One axle runs right across a tracked vehicle and carries a rocking wheel pair at each end. From the vehicle's middle, on both sides: a 3 mm steel hull wall, which must hold the axle rigidly, ends at 114 mm. A bonded rubber bush with a steel sleeve, 20 mm bore and 57 long, is centred at 183 mm, with a 3 mm washer against each end. A spacer fills the way to a side plate at 252 mm, through which an M8 screw must clamp sleeve, washers and spacer. The worst jolt puts 1,900 N on each bush. Soil and water reach it. Make 60 a year.

The screw needs something to clamp against, so each end is a journal with a shoulder at 151.5 mm, where the inner washer begins. I turn it from 25 mm bar, 503 mm long, in S355, which welds well into the walls.

I ignore any help from the side plate. At the hull wall, 1,900 N × 69 mm = 131 N m on 25 mm is 85 MPa. At the shoulder, 60 N m on the journal is 77 MPa. Both sections work about equally hard.

The rocking happens in the rubber, so nothing slides on the journal, and 19.9 mm lets the sleeve be pushed on by hand. The axle stops 0.5 mm short of the side plate. Without that gap the screw would pull against the axle's end and leave the sleeve loose. Each end has an M8 thread 19 mm deep.

Against soil and water the axle is painted together with the hull, after welding. Journals, shoulder faces and threads are masked: paint only 0.06 mm thick would add 0.12 mm to the journal's diameter, and the sleeve has 0.1 mm to spare. The bare journals are greased before the sleeves go on.

The model, in build123d:

```python
"""Bogie axle."""

import math
from functools import cache
from build123d import *

SHEET = 3.04
PITCH = {3: 0.5, 4: 0.7, 5: 0.8, 6: 1, 8: 1.25, 10: 1.5, 12: 1.75}
HULL_W = 228
HULL_X = HULL_W / 2
TRACK_X = 183
SIDE_X = 2 * TRACK_X - HULL_X  # inner face of the side plate
PIVOT_D = 20
PIVOT_SHOULDER = 25
BUSH_L = 57
DOWN = (Align.CENTER, Align.CENTER, Align.MAX)


def facing(origin, z, x=None):
    """A place whose z axis points the given way."""
    return Plane(origin, x_dir=x, z_dir=z).location


def drill(places, d, depth):
    with Locations(*places):
        Cylinder(d / 2, depth, align=DOWN, mode=Mode.SUBTRACT)


def tap(places, d, depth):
    """Blind tapped holes, drilled two pitches deeper than the thread."""
    drill(places, d, depth)
    drill(places, d - PITCH[d], depth + 2 * PITCH[d])


def outline(profile):
    """(radius, z) corners of a half section given as (diameter, z) or (diameter, z, chamfer)."""
    points, out = [(p[0] / 2, p[1]) for p in profile], []
    for k, (p, given) in enumerate(zip(points, profile)):
        if len(given) < 3:
            out.append(p)
            continue
        for q in (points[k - 1], points[(k + 1) % len(points)]):
            f = given[2] / math.dist(p, q)
            out.append((p[0] + (q[0] - p[0]) * f, p[1] + (q[1] - p[1]) * f))
    return out


def turned(profile, mode=Mode.ADD):
    """Revolves a half section about z."""
    with BuildSketch(Plane.XZ, mode=Mode.PRIVATE) as half:
        Polygon(*outline(profile), align=None)
    revolve(half.sketch, Axis.Z, mode=mode)


PIVOT_STEP, PIVOT_END = TRACK_X - BUSH_L / 2 - SHEET, SIDE_X - 0.5
HALF_PIVOT = [(PIVOT_SHOULDER, PIVOT_STEP, 0.3), (PIVOT_D - 0.1, PIVOT_STEP), (PIVOT_D - 0.1, PIVOT_END, 1), (0, PIVOT_END)]
BOGIE_AXLE = [(d, -z, *edge) for d, z, *edge in HALF_PIVOT[::-1]] + HALF_PIVOT


def end_taps(z0, z1, d, depth):
    tap([(0, 0, z1), facing((0, 0, z0), (0, 0, -1))], d, depth)


@cache
def make_bogie_axle():
    """It runs through both hull walls, so they take the bogies' load edgewise. It ends short of each side plate, whose screw clamps spacer, washers and bush against its shoulder."""
    with BuildPart() as part:
        turned(BOGIE_AXLE)
        end_taps(-PIVOT_END, PIVOT_END, 8, 19)
    return part.part


result = make_bogie_axle()
```
